If the controller fails, the left arm of our small humanoid must not swing up without limit. Design the piece that stops it.

The arm's servo turns inside a yoke about the shoulder's roll axis, our datum. Its case has a flat nose 13.75 mm above the axis and 33.5 mm wide, with two M2.5 threads, 5 mm deep, 8 mm to either side along the axis. The yoke's arms stand 24.6 mm to either side.

With the nose up, the heads of the yoke's screws face the case on its inboard side. Their tops lie in a plane 23.2 mm from the axis, starting 4.7 mm above it. The arm works up to 90° outward from there, with the nose turning toward the heads. It must be stopped between 100° and 115°. The servo can push with 4.8 N m. Five a year.

Bare, the case would never stop. Its rounded corner swings at about 21 mm from the axis, and the screw heads begin at 23.2 mm. So I add a corner: a cap on the nose, 5.5 mm high, that reaches 3 mm past the case's outboard flank. Its rounded edge swings at 26.3 mm and meets the heads at about 106°.

There the push acts about 12 mm from the axis, so it is 4.8 / 0.012 = 400 N. Most of it presses the cap down onto the nose. The rest pushes it sideways, and a 4 mm lip hooked over the flank takes that, not the small screws.

The cap is 27 mm long, to cover the heads' row and stay inside the yoke. I print it flat in PA12 powder, which is softer than the steel heads it hits.

The two M2.5 screws clamp 2 mm of nylon and have 4 mm of thread. Their heads lie 1 mm below the surface.

The part in CadQuery (millimetres):

```python
"""Shoulder stop left."""

import cadquery as cq

CLEARANCE = {2: 2.4, 2.5: 2.9, 3: 3.4, 4: 4.5}
CAP_HEAD = {2.5: 4.5, 3: 5.5, 4: 7.0}  # ISO 4762
SERVO_W = 33.5
SERVO_NOSE = 13.75
SERVO_NOSE_Z = 8
SHOULDER_STOP_L, SHOULDER_STOP_H, SHOULDER_STOP_LIP = 27, 5.5, 4

shoulder_stop_bolts = [(s * SERVO_NOSE_Z, 0) for s in (1, -1)]


def make_shoulder_stop_left():
    """A cap on the roll servo's nose; it meets the heads of the yoke's screws some 16 degrees past the 90 that the arm works to."""
    side, top = SERVO_W / 2, SERVO_NOSE + SHOULDER_STOP_H
    return (
        cq.Workplane("YZ")
        .polyline([
            (-5, SERVO_NOSE),
            (side, SERVO_NOSE),
            (side, SERVO_NOSE - SHOULDER_STOP_LIP),
            (side + 3, SERVO_NOSE - SHOULDER_STOP_LIP),
            (side + 3, top),
            (-5, top),
        ])
        .close()
        .extrude(SHOULDER_STOP_L / 2, both=True)
        .edges("|X and >Y and >Z")
        .fillet(3)
        .faces(">Z")
        .workplane(origin=(0, 0, top))
        .pushPoints(shoulder_stop_bolts)
        .cboreHole(CLEARANCE[2.5], CAP_HEAD[2.5] + 2 * 0.4, SHOULDER_STOP_H - 2)
    )


result = make_shoulder_stop_left()
```
